Background: the receiver and control board of a rescue craft sit in a sealed box inside the hull. This lid closes it and carries two aerial sockets. Datum: the box's centre, x aft, y to starboard.

- Box rim: 124 x 64 mm outside, 5 mm wide, with 5 mm corners.
- Threads for M3 screws in the box: x ±57 with y ±27, and x 0 with y ±33, where the rim has small ears out to y ±38.
- A sponge gasket lies on the rim, with sleeves at the screws that set its squeeze.
- Aerial sockets: M6, at x -20, y ±12. They clamp a panel of up to 6 mm.
- Watertight to 1 m.
- A mechanic should see moisture inside without opening the box.
- Wanted: 150 a year.

To show moisture the lid must be clear, and to survive a dropped spanner it must be tough: polycarbonate sheet, cut flat, with no tool.

Its outline repeats the rim and the ears, so gasket and lid end together. Six 3.4 mm holes take the screws. The two in the middle of the long sides halve the span there from 114 mm to 57, where a flat lid would otherwise lift off its sponge.

It is 4 mm thick. Under 1 m of water the free field of 114 x 54 mm sees about 0.6 × 0.0098 × 54² / 4² = 1.1 MPa, and bows by less than 0.1 mm. The sockets can still clamp it. Their holes are 6.5 mm, for an M6 thread with a little play.

The model, in CadQuery:

```python
"""Radio lid."""

import cadquery as cq

CLEAR = {3: 3.4, 4: 4.5, 5: 5.5}  # clearance holes
SIDES = (-1, 1)
BOX_L = 124
BOX_W = 64
BOX_R = 6
BOX_POST = 10
BOX_CORNER_SCREWS = [(x * (BOX_L - BOX_POST) / 2, y * (BOX_W - BOX_POST) / 2) for x in SIDES for y in SIDES]
BOX_SIDE_SCREWS = [(0, y * (BOX_W / 2 + 1)) for y in SIDES]
BOX_LID_SCREWS = BOX_CORNER_SCREWS + BOX_SIDE_SCREWS
BOX_LID_T = 4
COAX_AT = [(-20, -12), (-20, 12)]
COAX_M = 6

# ears around the screws on the long sides
ears = (
    cq.Workplane("XY")
    .pushPoints(BOX_SIDE_SCREWS)
    .rect(BOX_POST, BOX_POST)
    .extrude(BOX_LID_T)
    .edges("|Z")
    .fillet(BOX_R - 1.1)
)

lid = (
    cq.Workplane("XY")
    .rect(BOX_L, BOX_W)
    .extrude(BOX_LID_T)
    .edges("|Z")
    .fillet(BOX_R - 1.1)
    .union(ears)
    .faces(">Z")
    .workplane(origin=(0, 0, 0))
    .pushPoints(BOX_LID_SCREWS)
    .hole(CLEAR[3])
    .faces(">Z")
    .workplane(origin=(0, 0, 0))
    .pushPoints(COAX_AT)
    .hole(COAX_M + 0.5)
)

result = lid
```
